A floating brake disc needs a toothed hub on the motor shaft. Distances run from the hub's front end, towards the rear.

- Shaft: seat Ø48.055, with a collar at 28 mm as a stop and a bearing ring 1 mm ahead of the front end. Key 8 × 7 × 25, sunk 4 mm into the shaft.
- Disc: 1.8 mm thick, with internal involute teeth of module 2, 34 teeth, 20°, reaching in to radius 32.4. It works between 19 and 21 mm.
- Assembly: the disc arrives from the front, inside a closed housing. Over its last 18 mm a bearing is being pressed on, so the teeth must already be engaged by hand before that.
- Room: Ø80 round the hub, but Ø72 over the first 2 mm.
- 50 N m holding torque, either way; 3000 rpm.
- 4,000 a year.

What sets the length is assembly, not strength. The disc works at 19 to 21 mm, but it must engage 18 mm earlier, so the teeth run the full 28 mm. When pressing begins, the disc is already about 2.4 mm onto them.

Nobody sees the teeth meet, so the front end is a 45° cone over 4 mm. It starts at radius 32, just inside the disc's teeth, and lets a hand feel them in. The cone also clears the narrow first 2 mm of the room.

The hub is C45, turned and then hobbed. Teeth of module 2 give Ø72 over the tips and Ø63 at the roots. The keyway is broached 8 mm wide to a depth of 27.3 mm from the axis, which leaves about 3.9 mm of steel above its corners. The bore is ground to Ø48 for 0.055 mm of shrink on the shaft. The shrink takes out the key's play, and the key backs it up.

CAD program (CadQuery, mm):

```python
"""Brake hub."""

import math
import cadquery as cq

LEAD_IN = 0.5
ROTOR_SEAT_D = 48
KEY_W = 8
KEY_H = 7
KEY_DEPTH = 4
SPLINE_MODULE = 2
SPLINE_TEETH = 34
SPLINE_EDGE = 4
BRAKE_HUB_L = 28


def polar(radius, degrees):
    return radius * math.cos(math.radians(degrees)), radius * math.sin(math.radians(degrees))


def spline_outline(root, tip, play):
    """Involute teeth of 20 degrees between two radii, each flank moved out by play."""
    pitch_r = SPLINE_MODULE * SPLINE_TEETH / 2
    base = pitch_r * math.cos(math.radians(20))
    involute = lambda r: math.degrees(math.tan(a := math.acos(min(base / r, 1))) - a)
    half = lambda r: 90 / SPLINE_TEETH + involute(pitch_r) - involute(r) + math.degrees(play / r)
    mid, step = (root + tip) / 2, 360 / SPLINE_TEETH
    outline = cq.Workplane("XY").moveTo(*polar(root, -half(root)))
    for middle in (k * step for k in range(SPLINE_TEETH)):
        outline = (
            outline
            .threePointArc(polar(mid, middle - half(mid)), polar(tip, middle - half(tip)))
            .threePointArc(polar(tip, middle), polar(tip, middle + half(tip)))
            .threePointArc(polar(mid, middle + half(mid)), polar(root, middle + half(root)))
            .threePointArc(polar(root, middle + step / 2), polar(root, middle + step - half(root)))
        )
    return outline.close()


SPLINE_TIP = SPLINE_MODULE * (SPLINE_TEETH / 2 + 1)
SPLINE_ROOT = SPLINE_TIP - 2.25 * SPLINE_MODULE
HUB_KEYWAY_TO = ROTOR_SEAT_D / 2 + KEY_H - KEY_DEPTH + 0.3

r, bore, top = SPLINE_TIP + 0.5, ROTOR_SEAT_D / 2, BRAKE_HUB_L
blank = (
    cq.Workplane("XZ")
    .polyline([
        (bore + LEAD_IN, 0),
        (SPLINE_TIP - SPLINE_EDGE, 0),
        (r, SPLINE_EDGE + r - SPLINE_TIP),
        (r, top),
        (bore + LEAD_IN, top),
        (bore, top - LEAD_IN),
        (bore, LEAD_IN),
    ])
    .close()
    .revolve(360, (0, 0, 0), (0, 1, 0))
)
keyway = cq.Workplane("XY").box(HUB_KEYWAY_TO, KEY_W, top, centered=(False, True, False))

hub = spline_outline(SPLINE_ROOT, SPLINE_TIP, 0).extrude(top).intersect(blank).cut(keyway)

result = hub
```
